This is the upper half of a pocket quadcopter's body, for dry use, 300,000 a year, and it carries the arms, board, keys and camera. From the floor under the body's centre (y rearward, z up), the lower half meets it at z 12.5 with 1.4 mm screws at (±17, ±17), where four arms also turn: bore 3.32 mm, z 12.55 to 16.6, flange radius 4.1 mm with 0.25 mm notches, beams 4.8 mm wide at 5 mm from the axis and up to z 19.6, front pair swinging 115° back and rear pair 90° inward, each to click at both ends and let go near 20 mN m. A 27.2 mm square board, its corners cut back 2.4 mm along each side to clear the arms' click springs, has its top at z 20.1, screws at (6.6, 10.8) and (-6.6, -10), and 1.4 mm peg holes at (-6.6, 10.8) and (11.6, 0). It carries a barometer 1 mm high at (10.2, -7), under a 2 mm foam pad that is stuck in this half, and status lights that show through a window 5 mm wide in the tail, from z 17.4, where the lower half closes it, to 19.4. Keys of 6.2 and 4.8 mm stand at y 10.7 and -6.4, a 5.5 mm camera barrel looks forward at z 18.7, and an arm may bring 10 N upward at 16.3 mm from its axis or 0.15 N m at its stop.

Everything hangs from this piece, so posts, springs and bosses are moulded in one with it. ABS suits the springs and the visible face; the wall is 0.95 mm with 0.6° of draft, and only the lens hole needs a slide.

Each arm turns on a 3.2 mm post below a 4.4 mm shoulder at z 16.65. When a rotor is lifted, the arm's ring bears on that shoulder before it can wedge on the post. The screw threads into the same post.

Beside each post hangs a finger 3.4 mm wide and 8.7 mm long, with a ridge of 30° flanks. It is moulded 0.18 mm closer than it sits, so it takes up the hinge's play. Its root flares into the roof, where the bending is greatest.

The slots in the skirt match the swept beams, and their ends are the stops: 0.15 N m gives 30 N at 5 mm. The key holes leave 0.15 mm all round, with pockets beneath that keep the keys in.

The model, in CadQuery:

```python
"""Upper shell."""

from math import acos, cos, degrees, hypot, radians, sin, sqrt, tan
import cadquery as cq

ROTOR_XY = 28.5
HINGE_XY = 17
HINGE_R = HINGE_XY * sqrt(2)
ARM_L = (ROTOR_XY - HINGE_XY) * sqrt(2)
FRONT_FOLD, REAR_FOLD = 115, 90  # into the waist, and inward behind the tail
CORNERS = {
    "front left": (-45, FRONT_FOLD),
    "rear right": (135, -REAR_FOLD),
    "front right": (225, -FRONT_FOLD),
    "rear left": (45, REAR_FOLD),
}
WALL = 0.95
DRAFT = 0.6
SLOPE = tan(radians(DRAFT))
GAP = 0.1
SPLIT_Z = 12.5
LOBE_R = 5.5
WAIST_X, WAIST_R = 16.2, 6
END_Y, END_R = 15.3, 3.5
CREASE = 0.2  # each hollow bites this far into its lobe, and leaves a ridge
DOME_Z, DOME_R = 25.7, 80
BEVEL = 1.7
PANEL_X, PANEL_FRONT, PANEL_REAR, PANEL_RISE = 12.5, -13, 11.6, 0.5
PANEL_NOTCH_R, PANEL_TAIL_R = 6, 6.3
PAD_IN, PAD_OUT, PAD_WIDE, PAD_NARROW, PAD_RISE = -2, 5.2, 3, 2.1, 0.6
TONGUE_R, TONGUE_FLARE_Y, TONGUE_RISE = 4.9, -10.5, 0.55
NOSE_X, NOSE_Y, NOSE_FLARE_Y, NOSE_TOP_R, NOSE_SIDE_R = 7.5, -19, -15.8, 1.8, 1.2
CHIN_Z, CHIN_RISE = 14, 2
LENS_Z, LENS_HOLE, BEZEL_D, BEZEL_H = 18.7, 5.7, 7.4, 0.7
TAIL_R, TAIL_Y, TAIL_RISE = 5.3, 15.7, 0.7
LIGHT_W, LIGHT_Z = 5, (17.4, 19.4)  # window of the status lights in the tail
KEYS = {"Power key": (10.7, 6.2, 25.9, 23.9), "Light key": (-6.4, 4.8, 26.3, 24.5)}
KEY_EAR = 1
KEY_EAR_W = 2
KEY_WALL = 0.9
KEY_PLAY = 0.15
KEY_FLOAT = 0.3  # free over the ears, so that no key holds its switch down
POST_D = 3.2
SHOULDER_D = 4.4
END_PLAY = 0.1
LEAD_IN = 0.15
ROOT_Z = 16.6
FLANGE_R = 4.1
FINGER_W, FINGER_T, FINGER_Z, FINGER_ROOT_Z = 3.4, 0.9, 12.6, 21.3
FINGER_SWELL, FINGER_BEVEL, FINGER_FLARE = 0.7, 0.9, 0.5
RIDGE_LAND, RIDGE_LEAD, DETENT_DEPTH, DETENT_FLANK = 0.3, 0.3, 0.25, 30  # lets go at about 20 mN m, which is 1.2 N on the pod
DETENT_PRELOAD = 0.18  # the finger is moulded this much closer than it sits: it takes up the hinge's play and still presses with 1 N
PILOT_D = 1.1
SHELL_SCREW_L = 5
BOARD_SCREW_L = 4
BEAM_Z = 19.6
BEAM_ROOT, BEAM_END = 2, 3.25  # half widths on the hinge's axis and on the rotor's
STEP_R = LOBE_R + 0.25
BOARD_Z, BOARD_T = 19.3, 0.8
BOARD_TOP = BOARD_Z + BOARD_T
BOARD_SCREWS = [(6.6, 10.8), (-6.6, -10)]
BOARD_PEGS = [(-6.6, 10.8), (11.6, 0)]
BOSS_D = 3
PEG_D = 1.2
BARO_AT, BARO_H, BARO_PAD, BARO_SQUEEZE = (10.2, -7), 1, (5.4, 5.4, 2), 0.55
BARO_PAD_Z = BOARD_TOP + BARO_H - BARO_SQUEEZE
BARO_SEAT_D = 4.2


def polar(r, angle):
    return r * cos(radians(angle)), r * sin(radians(angle))


def turn_about_z(x, y, angle):
    c, s = polar(1, angle)
    return x * c - y * s, x * s + y * c


def hinge(corner, part):
    """Places a part from the arm's frame: origin on the floor under the hinge, x along the arm."""
    heading = CORNERS[corner][0]
    return part.rotate((0, 0, 0), (0, 0, 1), heading).translate((*polar(HINGE_R, heading), 0))


def beam_half(x):
    return BEAM_ROOT + (BEAM_END - BEAM_ROOT) * x / ARM_L


def rod(d, z0, z1, at=(0, 0), draft=0.0):
    """An upright round feature, d across at z0; with draft it narrows toward z1."""
    h = abs(z1 - z0)
    start, way = cq.Vector(*at, z0), cq.Vector(0, 0, 1 if z1 > z0 else -1)
    if draft:
        return cq.Workplane(obj=cq.Solid.makeCone(d / 2, d / 2 - h * tan(radians(draft)), h, start, way))
    return cq.Workplane(obj=cq.Solid.makeCylinder(d / 2, h, start, way))


def slab(x0, x1, y0, y1, z0, z1):
    return cq.Workplane("XY", origin=(x0, y0, z0)).box(x1 - x0, y1 - y0, z1 - z0, centered=False)


def tapered(x0, x1, y0, y1, z0, z1):
    """A block that has these sides at z0 and narrows toward z1."""
    middle = ((x0 + x1) / 2, (y0 + y1) / 2, z0)
    return cq.Workplane("XY", origin=middle).rect(x1 - x0, y1 - y0).extrude(z1 - z0, taper=DRAFT)


def dome(rise=0.0):
    """The ball that the back is a part of."""
    return cq.Workplane(cq.Plane((0, 0, DOME_Z - DOME_R), (0, 0, -1), (1, 0, 0))).sphere(DOME_R + rise)


def body_plan(z, inset=0.0):
    """Four round lobes, joined by hollow arcs to the waist and to the two ends."""
    lobe = cq.Vector(HINGE_XY, HINGE_XY)
    waist = cq.Vector(WAIST_X + WAIST_R, HINGE_XY - sqrt((LOBE_R + WAIST_R - CREASE) ** 2 - (WAIST_X + WAIST_R - HINGE_XY) ** 2))
    end = cq.Vector(HINGE_XY - sqrt((LOBE_R + END_R - CREASE) ** 2 - (END_Y + END_R - HINGE_XY) ** 2), END_Y + END_R)

    def ridge(centre, r, way):
        span, own = (centre - lobe).Length, LOBE_R - inset
        turn = degrees(acos((span**2 + own**2 - (r + inset) ** 2) / (2 * span * own)))
        toward = (centre - lobe).normalized()
        return lobe + cq.Vector(*turn_about_z(toward.x, toward.y, way * turn)) * own

    def hollow(p, q, centre, r):
        """The middle of a hollow arc from p to q."""
        return centre + ((p + q) * 0.5 - centre).normalized() * (r + inset)

    a, b = cq.Vector(WAIST_X - inset, waist.y), ridge(waist, WAIST_R, 1)
    c, d = ridge(end, END_R, -1), cq.Vector(end.x, END_Y - inset)
    quarter = [a, hollow(a, b, waist, WAIST_R), b, lobe + cq.Vector(*polar(LOBE_R - inset, 45)), c, hollow(c, d, end, END_R), d]
    plan = cq.Workplane("XY", origin=(0, 0, z)).moveTo(a.x, -a.y)
    for sx, sy in ((1, 1), (-1, 1), (-1, -1), (1, -1)):
        p = [(sx * v.x, sy * v.y) for v in quarter][:: sx * sy]
        plan = plan.lineTo(*p[0]).threePointArc(p[1], p[2]).threePointArc(p[3], p[4]).threePointArc(p[5], p[6])
    return plan.close()


def hull(inset=0.0):
    """The bevelled, domed body; with an inset, the room under a wall of that thickness."""

    def on_lobe(edge):
        middle = edge.positionAt(0.5)
        return hypot(middle.x, middle.y) > HINGE_R + LOBE_R / 2

    bevel = BEVEL - 0.55 * inset
    part = body_plan(SPLIT_Z, inset).extrude(15, taper=DRAFT).intersect(dome(-inset))
    part = part.faces("%SPHERE").edges().filter(lambda e: not on_lobe(e)).chamfer(bevel)  # the hollows
    return part.faces("%SPHERE").edges().filter(on_lobe).chamfer(bevel)  # the lobes


def chin():
    """The cylinder whose underside is the nose's round lower edge."""
    r = (NOSE_X**2 + CHIN_RISE**2) / (2 * CHIN_RISE)
    return cq.Workplane(cq.Plane((0, 5, CHIN_Z + r), (0, 0, 1), (0, -1, 0))).circle(r).extrude(30)


def nose():
    """The nose, which runs back over the dome as a tongue round the light key."""
    key_y = KEYS["Light key"][0]
    k = SLOPE  # the nose has its nominal size at CHIN_Z, 1 mm above this profile
    r = TONGUE_R + k
    side = [(r, key_y), (r, TONGUE_FLARE_Y), (NOSE_X + k, NOSE_FLARE_Y), (NOSE_X + k, NOSE_Y - k)]
    rim = [*side, *[(-x, y) for x, y in reversed(side)]]
    plan = cq.Sketch()
    for p, q in zip(rim, rim[1:]):
        plan = plan.segment(p, q)
    flare = cq.selectors.BoxSelector((-NOSE_X - 1, NOSE_FLARE_Y - GAP, -1), (NOSE_X + 1, TONGUE_FLARE_Y + GAP, 1))
    plan = plan.arc((-r, key_y), (0, key_y + r), (r, key_y)).assemble().vertices(flare).fillet(2.5)
    return (
        cq.Workplane("XY", origin=(0, 0, CHIN_Z - 1))
        .placeSketch(plan)
        .extrude(15, taper=DRAFT)
        .intersect(dome(TONGUE_RISE))
        .faces("%SPHERE")
        .edges("<Y")
        .fillet(NOSE_TOP_R)
        .edges()
        .filter(lambda e: abs(e.Center().x) > NOSE_X - 1 and e.Center().y < NOSE_Y + 0.5 and e.Length() > 5)
        .fillet(NOSE_SIDE_R)
        .intersect(chin())
    )


def panel():
    """The raised, polished panel on the back."""
    leg_r = (PANEL_X - PANEL_NOTCH_R) / 2
    plan = (
        cq.Sketch()
        .push([(0, (PANEL_FRONT + PANEL_REAR) / 2)])
        .rect(2 * PANEL_X, PANEL_REAR - PANEL_FRONT)
        .reset()
        .push([(0, KEYS["Light key"][0] - 10)])
        .slot(20, 2 * PANEL_NOTCH_R, 90, mode="s")
        .reset()
        .push([cq.Location((0, KEYS["Power key"][0], 0), (0, 0, 1), 90)])
        .circle(PANEL_TAIL_R, mode="s")
        .reset()
        .vertices("<Y")
        .fillet(leg_r - 0.25)
        .reset()
        .vertices(">Y")
        .fillet(2.4)
        .reset()
    )
    return (
        cq.Workplane("XY", origin=(0, 0, DOME_Z - 4))
        .placeSketch(plan)
        .extrude(6)
        .intersect(dome(PANEL_RISE))
        .faces("%SPHERE")
        .edges()
        .chamfer(0.25)
    )


def pad():
    """The teardrop pad on a lobe, for an arm that points along +x."""
    return (
        cq.Workplane("XY", origin=(HINGE_R, 0, ROOT_Z))
        .polyline([(PAD_IN, -PAD_WIDE), (PAD_OUT, -PAD_NARROW), (PAD_OUT, PAD_NARROW), (PAD_IN, PAD_WIDE)])
        .close()
        .extrude(8)
        .edges("|Z")
        .edges("<X")
        .fillet(2.5)
        .edges("|Z")
        .edges(">X")
        .fillet(1.3)
        .intersect(dome(PAD_RISE))
        .faces("%SPHERE")
        .edges()
        .fillet(0.25)
    )


def tail():
    """The raised boss round the power key, which runs down the rear wall."""
    key_y = KEYS["Power key"][0]
    plan = (
        cq.Sketch()
        .segment((TAIL_R, key_y), (TAIL_R, TAIL_Y))
        .segment((TAIL_R, TAIL_Y), (-TAIL_R, TAIL_Y))
        .segment((-TAIL_R, TAIL_Y), (-TAIL_R, key_y))
        .arc((-TAIL_R, key_y), (0, key_y - TAIL_R), (TAIL_R, key_y))
        .assemble()
        .vertices(">Y")
        .fillet(1.6)
    )
    return (
        cq.Workplane("XY", origin=(0, 0, SPLIT_Z))
        .placeSketch(plan)
        .extrude(15, taper=DRAFT)
        .intersect(dome(TAIL_RISE))
        .faces("%SPHERE")
        .edges()
        .fillet(0.6)
    )


def upper_skin():
    part = hull().union(nose()).union(panel()).union(tail())
    lobe_pad = pad()
    for heading, _ in CORNERS.values():
        part = part.union(lobe_pad.rotate((0, 0, 0), (0, 0, 1), heading))
    bezel = (
        cq.Workplane("XZ", origin=(0, NOSE_Y + BEZEL_H, LENS_Z))
        .circle(BEZEL_D / 2)
        .extrude(2 * BEZEL_H)
        .faces("<Y")
        .edges()
        .fillet(BEZEL_H)
    )
    return part.union(bezel)


def nose_room(inset=WALL):
    """The camera's room, open below."""
    room = tapered(inset - NOSE_X, NOSE_X - inset, NOSE_Y + inset, 2 - END_Y, SPLIT_Z - 1, DOME_Z - 1.7 - inset)
    return room.faces(">Z").edges("not >Y").chamfer(0.9)


def tail_room():
    """Cores out the tail boss behind the power key, against sink.."""
    x, front = TAIL_R - WALL - 0.25, KEYS["Power key"][0] + KEY_EAR_W
    return tapered(-x, x, front, TAIL_Y - WALL - 0.25, SPLIT_Z - 1, DOME_Z).intersect(dome(TAIL_RISE - WALL - 0.2))


def arm_slot(corner):
    """What the arm sweeps out of the skirt."""
    fold = CORNERS[corner][1]
    way = 1 if fold > 0 else -1
    rim = [
        (2, -way * beam_half(2)),
        (10, -way * beam_half(10)),
        polar(12, fold / 2),
        turn_about_z(11, way * beam_half(11), fold),
        turn_about_z(2, way * beam_half(2), fold),
    ]
    part = (
        cq.Workplane("XY", origin=(0, 0, SPLIT_Z - 1))
        .polyline(rim[::way])
        .close()
        .extrude(BEAM_Z + 0.2 - SPLIT_Z + 1, taper=DRAFT)
        .cut(rod(2 * STEP_R - 0.3, ROOT_Z + 0.2, BEAM_Z + 1))
    )
    return hinge(corner, part)


def light_notch():
    return tapered(-LIGHT_W / 2, LIGHT_W / 2, END_Y - 2, END_Y + 2, SPLIT_Z - 1, LIGHT_Z[1])


def detent_tooth(crest, height):
    """The corners of the detent's ridge, or of its notch, with the crest at that radius on -x."""
    base = RIDGE_LAND / 2 + height / tan(radians(DETENT_FLANK))
    return [(-crest - height, -base), (-crest, -RIDGE_LAND / 2), (-crest, RIDGE_LAND / 2), (-crest - height, base)]


def loft(sections, ruled=False):
    """A loft through polygons, each given as its corners and its height."""
    wires = [cq.Wire.makePolygon([cq.Vector(x, y, z) for x, y in rim], close=True) for rim, z in sections]
    return cq.Workplane(obj=cq.Solid.makeLoft(wires, ruled))


def finger():
    """The detent's spring finger, in the arm's frame."""
    face, crest, top = FLANGE_R + 0.15, FLANGE_R - DETENT_DEPTH - DETENT_PRELOAD, DOME_Z - 2.9
    lean = (FINGER_ROOT_Z - FINGER_Z) * SLOPE

    def outline(k, swell):
        side = [(-face - FINGER_T - k, FINGER_W / 2 + k), (-face + k, FINGER_W / 2 + k), (-face + k + swell, FINGER_W / 2 + k - FINGER_BEVEL)]
        return [*side, *[(x, -y) for x, y in reversed(side)]]

    blade = loft(
        [(outline(0, 0.01), FINGER_Z), (outline(lean, FINGER_SWELL), FINGER_ROOT_Z), (outline(lean + FINGER_FLARE, FINGER_SWELL), top)],
        ruled=True,
    )
    # ridge, with a lead-in for the arm's flange at its end
    tip = detent_tooth(crest + RIDGE_LEAD, face - crest - RIDGE_LEAD + GAP)
    tooth = detent_tooth(crest, face - crest + GAP)
    lead = loft([(tip, FINGER_Z), (tooth, FINGER_Z + RIDGE_LEAD)])
    ridge = (
        cq.Workplane("XY", origin=(0, 0, FINGER_Z + RIDGE_LEAD))
        .polyline(tooth)
        .close()
        .extrude(top - FINGER_Z - RIDGE_LEAD, taper=-DRAFT)
    )
    return blade.union(lead).union(ridge)


def ear_pocket(name):
    """Keeps a key in the shell, and from turning.."""
    y, d, _, seat = KEYS[name]
    x, w = d / 2 + KEY_EAR + KEY_PLAY, KEY_EAR_W / 2 + KEY_PLAY
    return slab(-x, x, y - w, y + w, BOARD_TOP, seat + KEY_FLOAT)


def key_guide(name):
    """A half collar in front of a key, whose ends guide its ears.."""
    y, d, _, seat = KEYS[name]
    collar = rod(d + 2 * (KEY_PLAY + WALL), seat - KEY_WALL, DOME_Z, (0, y))
    return collar.intersect(slab(-d, d, y - d, y, BOARD_TOP, DOME_Z))


def inner_features():
    """Hinge posts, detent fingers, key guides, the barometer pad's seat, board bosses and pegs."""
    shoulder_z = ROOT_Z + END_PLAY / 2
    post = (
        rod(POST_D, shoulder_z, SPLIT_Z, draft=DRAFT)
        .faces("<Z")
        .edges()
        .chamfer(0.3)
        .union(rod(POST_D + 2 * LEAD_IN, shoulder_z, shoulder_z - 0.25, draft=45))
        .union(rod(SHOULDER_D, shoulder_z, DOME_Z, draft=-DRAFT))
    )
    spring = finger()
    inside = cq.Workplane("XY")
    for corner in CORNERS:
        inside = inside.union(hinge(corner, post)).union(hinge(corner, spring))
    for name in KEYS:
        inside = inside.union(key_guide(name))
    seat = rod(BARO_SEAT_D, BARO_PAD_Z + BARO_PAD[2], DOME_Z, BARO_AT)
    inside = inside.union(seat.cut(rod(BARO_SEAT_D - 2.2, BOARD_TOP, DOME_Z, BARO_AT)))
    for at in BOARD_SCREWS:
        inside = inside.union(rod(BOSS_D, BOARD_TOP, DOME_Z, at, -DRAFT))
    for at in BOARD_PEGS:
        inside = inside.union(rod(PEG_D + 1, BOARD_TOP, DOME_Z, at, -DRAFT))
        inside = inside.union(rod(PEG_D, BOARD_TOP, BOARD_Z - 0.4, at, 4))
    return inside.intersect(dome(-WALL / 2))


def make_upper_shell():
    part = upper_skin().cut(hull(WALL)).cut(nose_room()).cut(tail_room()).cut(light_notch())
    for corner in CORNERS:
        part = part.cut(arm_slot(corner))
    part = part.cut(cq.Workplane("XZ", origin=(0, NOSE_Y + 2, LENS_Z)).circle(LENS_HOLE / 2).extrude(4))
    part = part.union(inner_features())
    for corner in CORNERS:
        part = part.cut(hinge(corner, rod(PILOT_D + 0.06, SPLIT_Z, SPLIT_Z + SHELL_SCREW_L + 1, draft=DRAFT)))
    for at in BOARD_SCREWS:
        part = part.cut(rod(PILOT_D + 0.04, BOARD_TOP, BOARD_Z + BOARD_SCREW_L + 0.5, at, DRAFT))
    for name, (y, d, top, _) in KEYS.items():
        part = part.cut(rod(d + 2 * KEY_PLAY, BOARD_TOP, top + 1, (0, y))).cut(ear_pocket(name))
    return part


result = make_upper_shell()
```
